The cover closes the back of a swivelling desk clock and comes off by hand, about three times a year, with 5 to 25 N. Distances are behind the case's centre plane. The case is a steel drum of 98.4 mm bore that ends at 6.5 mm; inside it, a dial's edge at 2.5 mm is the stop. Four plastic spring fingers stand around the inside. Their barbs reach a radius of 48 mm at 3.8 mm when free, and their catching faces slope at 35 degrees to the axis. A clock movement, 56 mm square with 4 mm corner radii, reaches back to 12.7 mm, and its setting wheel, within 23 mm of the case's axis, to 13.7 mm. A grip with two lugs, 3 x 1.2 mm and 14 mm apart, is riveted through the middle. The back is on show in satin pewter colour; 20,000 a year.

The fingers supply the spring, so the cover can be a stiff shell: 0.8 mm DC01 steel, drawn, pierced, rolled at the rim and nickel-plated.

The skirt is 98 mm across, 0.2 mm clear of the bore all round. Its rim is rolled inward at 35 degrees, to match the fingers' faces. The inside of the roll gives them 0.6 mm to catch behind. The fingers stay 0.25 mm bent, which takes out rattle. The outside of the roll leads the cover into the drum from about 1.3 mm off centre. With no key, it goes on at any angle.

The back is domed to 190 mm radius and reaches 19 mm. It clears the movement's corners by about 1.7 mm, and an 8 mm shoulder joins it to the skirt. Slots of 3.2 x 1.4 mm take the grip's lugs. A small embossed ring marks the face.

The model, in FreeCAD:

```python
"""Back cover. The origin is the case's centre, and the back lies toward -Z."""

import FreeCAD as App
import Part
from FreeCAD import Vector
from math import asin, cos, degrees, pi, radians, sin, sqrt

SHEET = 0.8  # drum and cover
CASE_R = 50
BORE_R = CASE_R - SHEET
COVER_DEPTH, CROWN_R, SHOULDER_R = 19, 190, 8
COVER_R = BORE_R - 0.2
MARK_AT, MARK_ANGLE, MARK_D, MARK_R, MARK_H = 39, 207, 2.2, 0.5, 0.25  # a small embossed ring
TAB_T = 1.2
TAB_ANGLE = 55
LUG_PITCH = 14
LUG_W = 3
LUG_PLAY = 0.2
RIM_Z, RIM_BEND_R, RIM_ANGLE, RIM_L = -4.8, 1.2, 35, 1.4


def crown_z(r, inset=0):
    """Height of the cover's outside at a radius, or of a sphere inset from it."""
    return CROWN_R - COVER_DEPTH - sqrt((CROWN_R - inset) ** 2 - r**2)


def cover_form(inset=0):
    """The outside of the cover as drawn, or with an inset its inside."""
    shoulder_x = COVER_R - SHOULDER_R
    shoulder_z = crown_z(shoulder_x, SHOULDER_R)
    shoulder_r = SHOULDER_R - inset
    shoulder_mid = (asin(shoulder_x / (CROWN_R - SHOULDER_R)) + pi / 2) / 2  # from -Z
    crown_end = shoulder_x * (CROWN_R - inset) / (CROWN_R - SHOULDER_R)

    bottom = Vector(0, 0, crown_z(0, inset))
    crown_edge = Vector(crown_end, 0, crown_z(crown_end, inset))
    shoulder_end = Vector(COVER_R - inset, 0, shoulder_z)
    crown = Part.Arc(bottom, Vector(crown_end / 2, 0, crown_z(crown_end / 2, inset)), crown_edge)
    shoulder = Part.Arc(
        crown_edge,
        Vector(shoulder_x + shoulder_r * sin(shoulder_mid), 0, shoulder_z - shoulder_r * cos(shoulder_mid)),
        shoulder_end,
    )
    sides = Part.makePolygon([shoulder_end, Vector(COVER_R - inset, 0, RIM_Z), Vector(0, 0, RIM_Z), bottom])
    profile = Part.Wire([crown.toShape(), shoulder.toShape()] + sides.Edges)
    form = Part.Face(profile).revolve(Vector(0, 0, 0), Vector(0, 0, 1), 360)

    mark = App.Placement(Vector(0, 0, 0), App.Rotation(Vector(0, 0, 1), MARK_ANGLE)) * App.Placement(
        Vector(MARK_AT, 0, crown_z(MARK_AT)),
        App.Rotation(Vector(0, 1, 0), -degrees(asin(MARK_AT / CROWN_R))),
    )
    ring = Part.makeTorus(MARK_D / 2, MARK_R)
    ring.Placement = mark * App.Placement(Vector(0, 0, inset + MARK_R - MARK_H), App.Rotation())
    return form.fuse(ring)


def rim_point(r, angle, along=0):
    """A point on the rim's bend, or further along the tangent there."""
    a = radians(angle)
    return Vector(
        COVER_R - SHEET - RIM_BEND_R + r * cos(a) - along * sin(a),
        0,
        RIM_Z + r * sin(a) + along * cos(a),
    )


slot_w, slot_t = LUG_W + LUG_PLAY, TAB_T + LUG_PLAY
lug_slots = [
    Part.makeBox(slot_w, slot_t, COVER_DEPTH, Vector(x - slot_w / 2, -slot_t / 2, -COVER_DEPTH)).rotated(
        Vector(0, 0, 0), Vector(0, 0, 1), TAB_ANGLE
    )
    for x in (-LUG_PITCH / 2, LUG_PITCH / 2)
]

rim_outer_r = RIM_BEND_R + SHEET
outer_bend = Part.Arc(
    rim_point(rim_outer_r, 0), rim_point(rim_outer_r, RIM_ANGLE / 2), rim_point(rim_outer_r, RIM_ANGLE)
)
lip = Part.makePolygon([
    rim_point(rim_outer_r, RIM_ANGLE),
    rim_point(rim_outer_r, RIM_ANGLE, RIM_L),
    rim_point(RIM_BEND_R, RIM_ANGLE, RIM_L),
    rim_point(RIM_BEND_R, RIM_ANGLE),
])
inner_bend = Part.Arc(
    rim_point(RIM_BEND_R, RIM_ANGLE), rim_point(RIM_BEND_R, RIM_ANGLE / 2), rim_point(RIM_BEND_R, 0)
)
foot = Part.LineSegment(rim_point(RIM_BEND_R, 0), rim_point(rim_outer_r, 0))
rim_profile = Part.Wire([outer_bend.toShape()] + lip.Edges + [inner_bend.toShape(), foot.toShape()])
rim = Part.Face(rim_profile).revolve(Vector(0, 0, 0), Vector(0, 0, 1), 360)

result = cover_form().cut(cover_form(SHEET)).cut(lug_slots).fuse(rim).removeSplitter()
Part.show(result)
```
